Outer cover of a benchtop centrifuge, lowered over the finished chassis. Origin: front left corner, z = 0 on top; mm.
- Chassis: x 2.5 to 631.5. M4 at y 60/266/472, z −235. The bench is at z −270.
- Rear panel, outer face y 509.5: M4 at x 40/317/594, z −15.
- A control panel covers the front up to x 469, back to y 23. Its hooks catch behind a 2 mm edge ending at z −18. The front beyond is open.
- Chamber edge: 342 across at (236, 272).
- Lid strikers, 4 thick: x 49/423, y 47 to 74 as the lid swings.
- Gas spring, fork and the fork's pin: x 28.5 to 50.4, y 412 to 451 as the lid swings.
- Hinges, pulled up by at most 300 N: M5 at x 54.5/101.5/370.5/417.5, y 498.
- Latch: M4 studs, pressed into the deck, at x 81/391, y 50/82.
- Air enters left and leaves right, behind a 220 mm condenser at y 390.
- Earth point. Ethanol wiping. 1,500 yearly.

Top, both sides and the open part of the front come from one blank of 2 mm DC01, laser-cut, bent and powder coated. One blank needs no welding, and the holes for hinges and chamber are cut in one setting, so they stay in line.

The sides stand 0.5 mm off the chassis, enough to lower the cover over it, and end 18 mm above the bench. An 18 mm lip along the front stiffens the deck and gives the panel's hooks their edge. A 24 mm flange stiffens the rear, close to the hinges.

The chamber hole is 346 mm across. The strikers get 44 × 13 mm slots and the gas spring a 28 × 50 mm opening, each with room for a rubber surround.

Sixteen slots on the left let air in and 57 on the right let it out. A hole low on the left side takes the earth stud. The stud is pressed in before coating, and its thread and a circle of steel 10 mm across round it on the inside are masked, because powder insulates. The four latch studs are pressed in before coating too, and their threads masked, or the nuts would not run on.

CAD program (CadQuery, mm):

```python
"""Housing. Deck, sides and bay front from one blank; z = 0 is the deck."""

import math

import cadquery as cq

WIDTH, DEPTH, DECK_Z, SKIRT_Z = 634, 512, 270, 18
SKIN = 2
BAY_X, SEAM_Y = 471, 23
DECK_LIP = 18  # stiffens the deck's front edge and takes the panel hooks
CX, CY = 236, 272  # the rotor's axis
SIDE_SCREW_Y, REAR_SCREW_X = (60, 266, 472), (40, 317, 594)
LOW_SCREW_Z, HIGH_SCREW_Z = 35, 255
VENT, VENT_PITCH = (64, 5), 10
BOWL_R = 170
HINGE_Y = 498
HINGE_X = 158
BLOCK_GAP = 18
BLOCK_SCREW = 14.5
STRUT_X = 39
GROMMET_Y = 432
LATCH_Y = 66
STRIKER_X = 187
SLOT_Y = 64
CHEEK_X = 174
BRACKET_STUDS = [(-19, -16), (-19, 16)]
CONDENSER_AT = (609, 390)
EARTH_AT = (36, 75)


def flange(corner, inward, rise, width, length, t):
    """A leg of sheet and its bend (inside radius t), from the outside corner along inward x rise."""
    normal = cq.Vector(*inward).cross(cq.Vector(*rise))
    outer = 2 * t - 2 * t * math.sqrt(0.5)
    inner = 2 * t - t * math.sqrt(0.5)
    return (
        cq.Workplane(cq.Plane(corner, inward, normal))
        .moveTo(2 * t, 0)
        .threePointArc((outer, outer), (0, 2 * t))
        .lineTo(0, length)
        .lineTo(t, length)
        .lineTo(t, 2 * t)
        .threePointArc((inner, inner), (2 * t, t))
        .close()
        .extrude(width)
    )


def block(x, y, z):
    return (
        cq.Workplane()
        .box(x[1] - x[0], y[1] - y[0], z[1] - z[0], centered=False)
        .translate((x[0], y[0], z[0]))
    )


def block_screws():
    return [(CX + s * HINGE_X + k * (BLOCK_GAP / 2 + BLOCK_SCREW), HINGE_Y) for s in (-1, 1) for k in (-1, 1)]


def latch_studs():
    return [(CX + s * (CHEEK_X + x), LATCH_Y + y) for s in (-1, 1) for x, y in BRACKET_STUDS]


bend, high = 2 * SKIN, DECK_Z - SKIRT_Z
legs = (-high, -bend - 1)  # the legs reach on to close the corners
housing = (
    block((bend, WIDTH - bend), (SEAM_Y + bend, DEPTH - bend), (-SKIN, 0))
    .union(block((BAY_X, WIDTH - bend), (bend, SEAM_Y + bend), (-SKIN, 0)))
    .union(flange((BAY_X - SKIN, SEAM_Y, 0), (0, 1, 0), (0, 0, -1), BAY_X - SKIN - bend, DECK_LIP, SKIN))
    .union(flange((0, SEAM_Y + bend, 0), (1, 0, 0), (0, 0, -1), DEPTH - SEAM_Y - 2 * bend, high, SKIN))
    .union(flange((WIDTH, DEPTH - bend, 0), (-1, 0, 0), (0, 0, -1), DEPTH - 2 * bend, high, SKIN))
    .union(flange((WIDTH - bend, 0, 0), (0, 1, 0), (0, 0, -1), WIDTH - bend - BAY_X, high, SKIN))
    .union(flange((bend, DEPTH, 0), (0, -1, 0), (0, 0, -1), WIDTH - 2 * bend, 24, SKIN))
    .union(block((0, SKIN), (SEAM_Y, SEAM_Y + bend), legs))
    .union(block((WIDTH - bend, WIDTH), (0, SKIN), legs))
    .union(block((WIDTH - SKIN, WIDTH), (SKIN + 0.3, bend), legs))
)
for x in (0, WIDTH - SKIN):
    housing = housing.union(block((x, x + SKIN), (DEPTH - bend, DEPTH - SKIN - 0.3), legs))

deck_openings = (
    cq.Workplane()
    .pushPoints([(CX, CY)])
    .circle(BOWL_R + 3)
    .pushPoints([(CX - STRIKER_X, SLOT_Y), (CX + STRIKER_X, SLOT_Y)])
    .slot2D(44, 13, 90)
    .pushPoints(block_screws())
    .circle(2.75)
    .pushPoints(latch_studs())
    .circle(2)
    .extrude(-SKIN)
)
grommet = (
    cq.Workplane(origin=(STRUT_X, GROMMET_Y, 0))
    .placeSketch(cq.Sketch().rect(28, 50).vertices().fillet(10))
    .extrude(-SKIN)
)
housing = housing.cut(deck_openings).cut(grommet)

# air inlet on the left
inlet = (
    cq.Workplane("YZ", origin=(0, 85, -135))
    .rarray(VENT_PITCH, VENT[0] + 8, 8, 2)
    .slot2D(*VENT, 90)
    .extrude(SKIN)
)
# air outlet behind the condenser
outlet = (
    cq.Workplane("YZ", origin=(WIDTH, CONDENSER_AT[1], -122))
    .rarray(VENT[0] + 8, VENT_PITCH, 3, 19)
    .slot2D(*VENT)
    .extrude(-SKIN)
)
housing = housing.cut(inlet).cut(outlet)

side_screws = (
    cq.Workplane("YZ")
    .pushPoints([(y, LOW_SCREW_Z - DECK_Z) for y in SIDE_SCREW_Y])
    .circle(4.5 / 2)
    .extrude(WIDTH)
)
rear_screws = (
    cq.Workplane("XZ", origin=(0, DEPTH, 0))
    .pushPoints([(x, HIGH_SCREW_Z - DECK_Z) for x in REAR_SCREW_X])
    .circle(4.5 / 2)
    .extrude(SKIN)
)
earth = cq.Workplane("YZ", origin=(0, EARTH_AT[0], EARTH_AT[1] - DECK_Z)).circle(4 / 2).extrude(SKIN)
housing = housing.cut(side_screws).cut(rear_screws).cut(earth)

result = housing
```
